- Double-acting piston of a pneumatic clamp, for filtered air at up to 7 bar.
- Datum: cylinder axis. The bore is 40 H8, anodised aluminium, with 50.5 mm between its end stops, the lowest 2.2 mm of them widened to lead the seal in; at least 40 mm of stroke are needed.
- Lower stop: a flat boss 20 mm wide. Upper stop: the flat cylinder head, with a 1.5 mm air hole in the bore wall centred 1 mm below it.
- Rod: steel tube, 11.94 mm outside, 6.2 mm inside, edge broken 0.3 mm.
- An M6 x 70 countersunk screw, head 13.44 mm, with a plain shank under the head, clamps piston to rod with about 8 kN. Its head must not touch the lower stop.
- Air must not leak into the hollow rod. O-rings: 34.5 x 3 and 6 x 1 mm.
- Side load is taken elsewhere.
- 800 a year.

No side load means no long skirt: 10 mm of height is enough, and gives 40.5 mm of stroke. The piston is turned from 6061-T6 bar in two setups, 39.85 mm across.

The groove for the large O-ring is 4 mm wide with a 34.6 mm floor. That leaves 2.7 mm for a 3 mm cord, a squeeze of 10 % that seals with little drag.

A step 20 mm wide and 1.5 mm high meets the cylinder head first and keeps the air hole open.

The rod sits 3 mm deep. A bevel in the seat's floor forms a three-cornered gland for the small O-ring, between piston, rod end and screw. The countersink sinks the head 0.2 mm.

The weak spot is the seat. The rod's end bears on about 40 mm², so 8 kN gives 200 MPa, against a yield of about 276 MPa. The screw must be tightened with a torque wrench.

The model, in build123d:

```python
"""Piston."""

from build123d import *

EDGE_BREAK = 0.3
M6 = 6
PISTON_H, PISTON_D = 10, 39.85
PISTON_STEP_D, PISTON_STEP_H = 20, 1.5  # lets the air reach the rod side
PISTON_SEAL_CORD = 3
PISTON_GROOVE_D, PISTON_GROOVE_Z, PISTON_GROOVE_W = 34.6, 2.5, 4  # squeezes the ring by 10 %
ROD_SIZE = 12
ROD_SEAT = 3
SEAT_GLAND = 1.4
SHANK_BORE = 6.2
PISTON_SCREW_HEAD = 13.44
PISTON_SCREW_SUNK = 0.2


def half_section(points):
    """The (radius, z) outline of a round piece."""
    with BuildSketch(Plane.XZ) as section:
        Polygon(*points, align=None)
    return section.sketch


def piston_seat():
    """The rod's seat, and the gland in its floor."""
    seat, gland, hole, floor = ROD_SIZE / 2, M6 / 2 + SEAT_GLAND, SHANK_BORE / 2, PISTON_H - ROD_SEAT
    return [(seat + EDGE_BREAK, PISTON_H), (seat, PISTON_H - EDGE_BREAK), (seat, floor), (gland, floor), (hole, floor - gland + hole)]


rim, step, shoulder = PISTON_D / 2, PISTON_STEP_D / 2, PISTON_H - PISTON_STEP_H
with BuildPart() as piston:
    revolve(half_section([(SHANK_BORE / 2, 0), (rim - EDGE_BREAK, 0), (rim, EDGE_BREAK), (rim, shoulder - EDGE_BREAK), (rim - EDGE_BREAK, shoulder),
                          (step, shoulder), (step, PISTON_H), *piston_seat()]), Axis.Z)
    with BuildSketch(Plane.XZ):
        with Locations((PISTON_GROOVE_D / 2, PISTON_GROOVE_Z)):
            Rectangle(PISTON_SEAL_CORD, PISTON_GROOVE_W, align=Align.MIN)
    revolve(axis=Axis.Z, mode=Mode.SUBTRACT)
    with Locations(Plane.XY.reverse()):
        CounterSinkHole(SHANK_BORE / 2, PISTON_SCREW_HEAD / 2 + PISTON_SCREW_SUNK, PISTON_H, 90)

result = piston.part
```
